Round the mouth of a laboratory glass bottle, this piece must break the stream cleanly and send the last drop back inside. Measured down from the glass rim, the neck is 37.7 mm across at 0, widens to a 38.4 barb at 2.4, narrows to a 37.8 groove from 3.3 to 3.8, and ends on a flat ledge at 3.8. A screw cap with 42.45 mm thread crests passes over it, and flat-lined caps must still reach the glass, so nothing may stand more than 0.3 mm above the rim. It stays on through steam at 121 °C, ethanol and bleach, yet a user takes it off and refits it by hand without tools. We need 100,000 a year.

The ring has to stretch over the barb and come back, and water should wet it poorly, so I mould it in polypropylene. Its inner bead is 37.4 mm across, which means 0.5 mm of stretch a side, or 2.7%. It snaps into the groove while the foot rests on the ledge.

At the rim the bore is 37.1 mm. That 0.3 mm a side of squeeze just outlasts the 0.27 mm the ring gains on the glass in steam.

The lip is 41 mm across, about 41.6 once stretched on the glass, so the cap's crests pass. Its edge is 0.5 mm thick and 0.2 mm above the rim, and the top slopes inward to return the drop. The lip overhangs the wall by 1 mm, enough for a fingernail. The thin wall, about 0.5 mm at the waist, lets the ring be peeled off from one side. A notch in the foot, 4 mm wide and 0.3 deep, hides the gate scar and drains the groove.

The part in OpenSCAD (millimetres):

```openscad
// Pouring ring, drawn upward from its foot: z = 0 is the neck's ledge, 3.8 below the glass rim.
// Only rim_z and seat_z are heights above the bottle's base.

$fn = 192;

rim_r = 37.7 / 2;
rim_z = 138.5;
seat_z = 134.7;
barb_r = 38.4 / 2;
barb_h = 1.4;
groove_h = 0.5;
ring_h = 4;
ring_wall = 0.5;
ring_lead = 0.2;
snap_h = 0.4;
// a side, at bead, rim and barb; it grows 0.27 at 121 C
ring_catch = 0.5;
ring_press = 0.3;
waist_press = 0.2;
// stretched on the rim it passes the GL45 cap's crests of 42.45
lip_r = 41 / 2;
lip_land = 0.5;
// in the foot: it sinks the gate's scar and drains the groove
notch_w = 4;
notch_h = 0.3;
notch_taper = 30;
snap_r = barb_r - ring_catch;
waist_r = barb_r - waist_press;
ring_r = waist_r + ring_wall;
eps = 0.01;
arc_steps = 6;

// Corners: [radius, height, fillet]
ring_inside = [
    [snap_r, snap_h, 0], [snap_r, groove_h, 0.3],  // snap bead
    [waist_r, barb_h, 1], [rim_r - ring_press, rim_z - seat_z, 0],  // hugs the barb, and seals level with the rim
];
ring_outside = [
    [lip_r, ring_h, 0], [lip_r - 0.05, ring_h - lip_land, 0],  // drip edge; the top drains back to the rim
    [ring_r, ring_h - lip_land - 0.2, 0.4], [ring_r - 0.05, 0, 0],  // a nail hooks under the lip; wall
    [snap_r + ring_lead, 0, 0],  // lead-in
];

function xy(c) = [c[0], c[1]];
function unit(v) = v / norm(v);

// The points of corner p, rounded by r, between its neighbours
function rounded(before, p, after, r) =
    r == 0 ? [p] :
    let (
        u = unit(before - p),
        v = unit(after - p),
        half = acos(u * v) / 2,
        centre = p + unit(u + v) * r / sin(half),
        start = p + u * r / tan(half) - centre,
        from = atan2(start[1], start[0]),
        turn = sign(cross(-u, v)) * (180 - 2 * half)
    )
    [for (i = [0:arc_steps])
        let (a = from + turn * i / arc_steps)
        centre + r * [cos(a), sin(a)]];

// The face inside a closed run of rounded corners
module section(corners) {
    n = len(corners);
    polygon([for (i = [0:n - 1])
        each rounded(xy(corners[(i + n - 1) % n]), xy(corners[i]),
                     xy(corners[(i + 1) % n]), corners[i][2])]);
}

module notch() {
    low = notch_w / 2 + eps * tan(notch_taper);
    high = notch_w / 2 - notch_h * tan(notch_taper);
    translate([waist_r, 0, 0])
        rotate([90, 0, 90])
            linear_extrude(height = notch_w, center = true)
                polygon([[-low, -eps], [low, -eps], [high, notch_h], [-high, notch_h]]);
}

difference() {
    rotate_extrude()
        section(concat(ring_inside, ring_outside));
    // Notch in the foot
    notch();
}
```
